- Job: the forward wall of a sonar recess in the bottom of a survey float's hull. It keeps sewage out of the hull.
- Datum: x aft from the deck's bow edge, z up from the keel, y from the centreline.
- Hull bottom: a V rising 10° from the keel to chines at y ±132, z 23. From there the sides flare out at 20°. Hull skin is 2.5 mm.
- The recess's roof starts at x 640, z 135.
- Sonar: 50 mm across, axis at z 84, nose at x 620 with a 16 mm edge radius. It scans all round in the plane x 642, and the wall must keep out of that view.
- A bulkhead stands on the wall's dry side, aft face at x 577.5.
- Load: 15 kPa from inside during the leak test.
- Raw sewage outside. Five a year.

The wall has to seal against a flared side and a V bottom, and keep clear of a scanning sonar.

- **Slope.** It leans 38° from upright, falling forward from the roof's edge. At the sonar's axis it is 42 mm ahead of the scan plane, and at the keel 105 mm. The closest gap to the sonar's rounded nose is about 7 mm.
- **Sheet.** 5052-H32, 2.5 mm like the hull, laser-cut and bent. It welds well and resists sewage. The longest strip between roof and bulkhead is 98 mm: 0.75 × 0.015 × 98² / 2.5² = 17 MPa.
- **Edges.** Each side has a flange 21 mm wide beyond its bend, turned 78° to lie on the outside of the flared hull side. The weld then runs along an open lap that can be reached and inspected from outside.
- **Foot.** It is cut to the V and the rounded chines, and meets the bottom in an open corner for the weld.

The part in build123d (millimetres):

```python
"""Notch ramp."""

import math
from build123d import *

def sin(degrees):
    return math.sin(math.radians(degrees))


def cos(degrees):
    return math.cos(math.radians(degrees))


def tan(degrees):
    return math.tan(math.radians(degrees))


AFT = (1, 0, 0)
PORT = (0, -1, 0)
STARBOARD = (0, 1, 0)
UP = (0, 0, 1)
SKIN = 2.5
BEND_R = 2.5
HULL_BEND_R = 6
DEADRISE = 10
FLARE = 20
CHINE_Y, GUNWALE_Z, GUNWALE_W = 132, 189.5, 10
CHINE_Z = CHINE_Y * tan(DEADRISE)
CHINE_BEND, GUNWALE_BEND = 90 - FLARE - DEADRISE, 90 + FLARE
CHINE_RUN = (HULL_BEND_R + SKIN) * tan(CHINE_BEND / 2)
GUNWALE_RUN = (HULL_BEND_R + SKIN) * tan(GUNWALE_BEND / 2)
CURL_Y = CHINE_Y + (GUNWALE_Z - CHINE_Z) * tan(FLARE) - GUNWALE_RUN
SIDE = Plane((0, CHINE_Y, CHINE_Z), x_dir=AFT, z_dir=(0, -cos(FLARE), sin(FLARE)))
ROOF_Z, ROOF_X0, ROOF_X1, RAMP_LEAN, WALL_LEAN = 135, 640, 776, 38, 30
RIM_W = 21
RIM_FOOT_Z = 30
RIM_STEP = 0.3
FIT = 0.03  # between panels in the welding jig


def ramp_x(z):
    return ROOF_X0 - (ROOF_Z - z) * tan(RAMP_LEAN)


def wall_x(z):
    return ROOF_X1 + (ROOF_Z - z) * tan(WALL_LEAN)


def profile(plane, points):
    """A sketch of straight lines; a point's third number rounds that corner."""
    with BuildSketch() as sketch:
        Polygon(*[p[:2] for p in points], align=None)
        for p in points:
            if len(p) > 2:
                fillet(sketch.vertices().sort_by_distance((*p[:2], 0))[0], p[2])
    return plane * sketch.sketch


def panel(plane, points, t):
    """A flat of sheet that lies on the plane."""
    with BuildPart() as flat:
        extrude(profile(plane, points), amount=t, dir=plane.z_dir)
    return flat.part


def bend(plane, a, b, angle, t=SKIN, r=BEND_R):
    """The bend on the edge a-b of a flat that lies on the plane, left of that edge, and the plane of the flange
    beyond it, whose x runs from b back to a."""
    a, b, up = plane.from_local_coords(a), plane.from_local_coords(b), plane.z_dir
    hinge = Axis(b + up * (t + r), a - b)
    corner = Solid.revolve(Face(Wire.make_polygon([a, b, b + up * t, a + up * t])), angle, hinge)
    turned = up.rotate(Axis((0, 0, 0), a - b), angle)
    return corner, Plane(hinge.position - turned * (t + r), x_dir=a - b, z_dir=turned)


def flange(plane, a, b, angle, width, t=SKIN, r=BEND_R):
    """A bend with a plain strip beyond it."""
    corner, beyond = bend(plane, a, b, angle, t, r)
    length = math.dist(a, b)
    return [corner, panel(beyond, [(0, 0), (length, 0), (length, width), (0, width)], t)]


def on_plane(plane, point):
    local = plane.to_local_coords(Vector(point))
    return local.X, local.Y


def both_sides(half):
    """An outline that is symmetric about its second axis, from its right half."""
    return half + [(-p[0], *p[1:]) for p in reversed(half) if p[0]]


def hull_section(floor_z=None, lift=0):
    """The right half of the hull's inside as (y, z), from the keel or from a floor up to the deck; the top is lowered by lift."""
    centre = (CHINE_Y + CHINE_RUN * sin(FLARE) - (HULL_BEND_R + SKIN) * cos(FLARE), CHINE_Z + CHINE_RUN * cos(FLARE) + (HULL_BEND_R + SKIN) * sin(FLARE))
    r, curl_z, lip_y = HULL_BEND_R - FIT, GUNWALE_Z - SKIN - HULL_BEND_R, CURL_Y - GUNWALE_W - 0.3
    chine = [(centre[0] + r * cos(a), centre[1] + r * sin(a)) for a in (DEADRISE - 90, -FLARE - CHINE_BEND / 2, -FLARE)]
    low = [(chine[2][0] + (floor_z - chine[2][1]) * tan(FLARE), floor_z)] if floor_z else [(0, (SKIN + FIT) / cos(DEADRISE)), *chine]
    curl = [(CURL_Y + r * cos(a), curl_z + r * sin(a) - (lift if a > 0 else 0)) for a in (-FLARE, 20, 55, 90)]
    return low + curl + [(lip_y, curl[-1][1]), (lip_y, GUNWALE_Z - lift)]


RAMP = Plane((ROOF_X0, 0, ROOF_Z), x_dir=PORT, z_dir=(-cos(RAMP_LEAN), 0, sin(RAMP_LEAN)))
ROOF = Plane((ROOF_X0, 0, ROOF_Z), x_dir=PORT, z_dir=UP)
WALL = Plane((ROOF_X1, 0, ROOF_Z), x_dir=STARBOARD, z_dir=(cos(WALL_LEAN), 0, sin(WALL_LEAN)))
NOTCH_PLATES = [(RAMP, (ramp_x(RIM_FOOT_Z), RIM_FOOT_Z), (ROOF_X0, ROOF_Z)), (ROOF, (ROOF_X0, ROOF_Z), (ROOF_X1, ROOF_Z)),
                (WALL, (ROOF_X1, ROOF_Z), (wall_x(RIM_FOOT_Z), RIM_FOOT_Z))]


def rim_line(plane, *ends, depth=None):
    """Where a notch plate's flat ends and its flange starts to bend, or a line at another depth under the side's face."""
    depth = depth or BEND_R - (BEND_R + SKIN) * plane.z_dir.dot(SIDE.z_dir) - FIT
    return [(x, CHINE_Y + ((z - CHINE_Z) * sin(FLARE) - depth) / cos(FLARE), z) for x, z in ends]


def mirror_of(shape, plane=Plane.XZ):
    return shape.mirror(plane)


def rim_bend(plane, fore, aft):
    """The starboard edge of a notch plate's flat, and the angle of the flange on it."""
    return *[on_plane(plane, p) for p in rim_line(plane, aft, fore)], math.degrees(math.acos(plane.z_dir.dot(SIDE.z_dir)))


def notch_plate(plane, fore, aft, foot_x=None):
    """A plate across the notch between two (x, z) points, with a flange that laps each side; its foot meets the bottom in an open corner."""
    *edge, angle = rim_bend(plane, fore, aft)
    half = sorted(edge, key=lambda p: p[1])
    if foot_x:
        (keel, *chine), step_z = hull_section()[:4], RIM_FOOT_Z + RIM_STEP
        foot = [(foot_x(keel[1]), *keel), *[(foot_x(chine[0][1]), *p) for p in chine], *rim_line(plane, (foot_x(step_z), step_z), depth=SKIN + FIT)]
        half = [on_plane(plane, p) for p in foot] + half
    rim = flange(plane, *edge, angle, RIM_W)
    with BuildPart() as plate:
        add(panel(plane, both_sides([(round(u, 9), v) for u, v in half]), SKIN))
        add(rim + [mirror_of(s) for s in rim])
    return plate.part


result = notch_plate(*NOTCH_PLATES[0], ramp_x)
```
